Shape the core of a drone's port flap, which turns from 0 to 35° down and will be wrapped in 0.2 mm glass skin; its drive gives 2.5 N m, or 5.3 N m if it stalls. From the hinge axis at the inner end, the flap is 645 mm long, its chord falls from 147 to 120 mm outboard, and its thickness at the hinge line from 44 to 36 mm, about half of that above the axis. The axis runs 3.2° forward on its way outboard, while both ends of the flap lie straight fore and aft. Three hinges in 12.5 mm bushes enter from the front 45, 322.5 and 600 mm out, reaching 31 mm aft, and a control horn with a 26 × 10 mm round-ended tongue passes from the lower skin to the upper one 36 mm aft and 373 mm out. The fixed wing ends 1 mm ahead of the axis; the group builds four aircraft a year.

A closed skin carries the torsion, so the inside can be plain foam, milled to shape without a mould. The lower face is flat and serves as the base for machining.

The nose must not hit the wing when the flap goes down. It starts 1 mm behind the hinge axis with a 2 mm flat, and the lower side slopes back at 37°: the 35° of travel and 2° spare. The upper side never closes towards the wing, so a 10° slope is enough there and keeps the gap on top small.

Small hinge legs would tear out of foam. The three front holes are therefore 12.7 mm across, for bushes that spread the load. The horn's slot runs through the full thickness, 0.2 mm larger than the tongue, so the horn can be bonded to both skins and the drive does not depend on the foam alone.

CAD program (CadQuery, mm):

```python
"""Left flap. The origin is at the inner end, where the lower bevel meets the flat lower face: 16.5 mm aft of the hinge axis and 23 mm below it, measured along and square to that face.
X runs aft along that face, z up, and the flap lies along -y."""

from math import copysign, radians, sqrt, tan
import cadquery as cq


class Panel:
    """A straight-tapered flying surface along +y: a NACA four-digit section ahead of the hinge line, flat faces behind it."""

    def __init__(self, nose, chord, span, thick, hinge, camber=0, incidence=0, hinge_z=0):
        self.nose = nose  # x of the leading edge at root and tip
        self.chord = chord  # at root and tip
        self.span = span
        self.thick = thick  # this and the next two as shares of the chord
        self.hinge = hinge
        self.camber = camber
        self.incidence = incidence
        self.hinge_z = hinge_z

    def station(self, y):
        """Leading edge and chord at y."""
        return [root + (tip - root) * y / self.span for root, tip in (self.nose, self.chord)]

    def skin(self, y, s):
        """A point of the skin: s squared is its share of the chord, and s is negative on the lower side."""
        nose, chord = self.station(y)
        u = s * s
        half = 5 * self.thick * (0.2969 * abs(s) - 0.126 * u - 0.3516 * u**2 + 0.2843 * u**3 - 0.1015 * u**4)
        mean = 4 * self.camber * u * (1 - u) - u * tan(radians(self.incidence))
        return cq.Vector(nose + chord * u, y, chord * (mean + copysign(half, s)))

    def edge(self, y, side):
        """The upper (1) or lower (-1) corner of the trailing edge."""
        nose, chord = self.station(y)
        return cq.Vector(nose + chord, y, chord * (side * EDGE_THICK / 2 - tan(radians(self.incidence))))

    def hinge_x(self, y):
        nose, chord = self.station(y)
        return nose + self.hinge * chord

    def hinge_place(self, y):
        """On the hinge line, with y along it."""
        aft = cq.Vector(self.span, self.hinge_x(0) - self.hinge_x(self.span), 0)
        return cq.Plane(cq.Vector(self.hinge_x(y), y, self.hinge_z), aft, cq.Vector(0, 0, 1))


class Surface:
    """A control surface: the part of a panel behind the hinge line, from y0 to y1."""

    def __init__(self, panel, y0, y1, up, down, link_y):
        self.panel = panel
        self.y0 = y0
        self.y1 = y1
        self.up = up  # travel in degrees
        self.down = down
        self.link_y = link_y  # where its pushrod lies

    def hinges(self):
        return [self.panel.hinge_place(y) for y in (self.y0 + HINGE_FROM_END, (self.y0 + self.y1) / 2, self.y1 - HINGE_FROM_END)]

    def corners(self, y):
        """Its section: nose land, upper bevel, trailing edge, lower bevel."""
        sides = []
        for side, travel in ((1, max(self.up, LEAST_BEVEL)), (-1, self.down)):
            land = cq.Vector(self.panel.hinge_x(y) + HINGE_GAP, y, self.panel.hinge_z + side * NOSE_LAND / 2)
            front, back = self.panel.skin(y, side * sqrt(self.panel.hinge)), self.panel.edge(y, side)
            slope, bevel = (back.z - front.z) / (back.x - front.x), side * tan(radians(travel + BEVEL_SPARE))
            rise = (front.z + slope * (land.x - front.x) - land.z) / (1 - slope * bevel)
            sides.append([land, land + cq.Vector(rise * bevel, 0, rise), back])
        return sides[0] + sides[1][::-1]

    def underside(self):
        """The plane of its flat lower face, which is z = 0 of the piece."""
        (*_, back, front, _), (*_, far, _) = self.corners(self.y0), self.corners(self.y1)
        return cq.Plane(front, back - front, (back - front).cross(far - front))

    def section(self, y):
        """Its corners in the piece's coordinates, y from its inner end."""
        face = self.underside()
        near, far = ([face.toLocalCoords(p) for p in self.corners(end)] for end in (self.y0, self.y1))
        points = [a + (b - a) * ((y - a.y) / (b.y - a.y)) for a, b in zip(near, far)]
        _, shoulder, upper, lower, *_ = points
        points[2] = shoulder + (upper - shoulder) * ((lower.x - shoulder.x) / (upper.x - shoulder.x))  # the trailing edge is square to the lower face
        return points

    def horn_place(self):
        face, hinge = self.underside(), self.panel.hinge_place(self.link_y)
        foot = hinge.toWorldCoords((HORN_AFT, LINK_COLLAR + HORN_T / 2, 0))
        drop = cq.Vector(0, 0, (foot - face.origin).dot(face.zDir) / face.zDir.z)
        return cq.Plane(foot - drop, hinge.yDir.cross(face.zDir), face.zDir)


FIT = 0.2  # play of the horn's tongue in its slot, on length and width
EDGE_THICK = 0.008  # of the chord
WING = Panel((45, 100), (460, 250), 1590, 0.15, 0.68, 0.02, 3, -7.5)
HINGE_GAP, NOSE_LAND, BEVEL_SPARE, LEAST_BEVEL = 1, 2, 2, 8
HINGE_LEG = 30
HINGE_FROM_END = 45
HINGE_SEAT = 12.7
END_GAP = 3  # inboard of the flap and outboard of the outer aileron
MID_RIB_Y = 644
MID_RIB_T = 12
FLAP_END = MID_RIB_Y + MID_RIB_T / 2
FLAP = Surface(WING, END_GAP, FLAP_END - 2, 0, 35, 368)
LINK_COLLAR = 4.5
HORN_AFT = 36
HORN_T = 4
HORN_TONGUE = (26, 10)  # it passes through the foam to the upper skin


def blade_section(surface, y):
    """A control surface's section in the piece's coordinates."""
    return cq.Wire.makePolygon(surface.section(y), close=True)


def control_surface(surface):
    own = surface.underside().location.inverse
    piece = cq.Workplane(
        obj=cq.Solid.makeLoft([blade_section(surface, y) for y in (0, surface.y1 - surface.y0)], True)
    )

    for hinge in surface.hinges():
        place = cq.Plane(hinge.origin, hinge.yDir, hinge.xDir)
        seat = cq.Workplane(cq.Plane(own * place.location)).circle(HINGE_SEAT / 2).extrude(HINGE_LEG + 1)
        piece = piece.cut(seat)

    tongue = cq.Sketch().rect(*(size + FIT for size in HORN_TONGUE)).vertices().fillet(5)
    slot = cq.Workplane(cq.Plane(own * surface.horn_place().location)).placeSketch(tongue).extrude(50)
    return piece.cut(slot)


result = control_surface(FLAP).mirror("XZ")
```
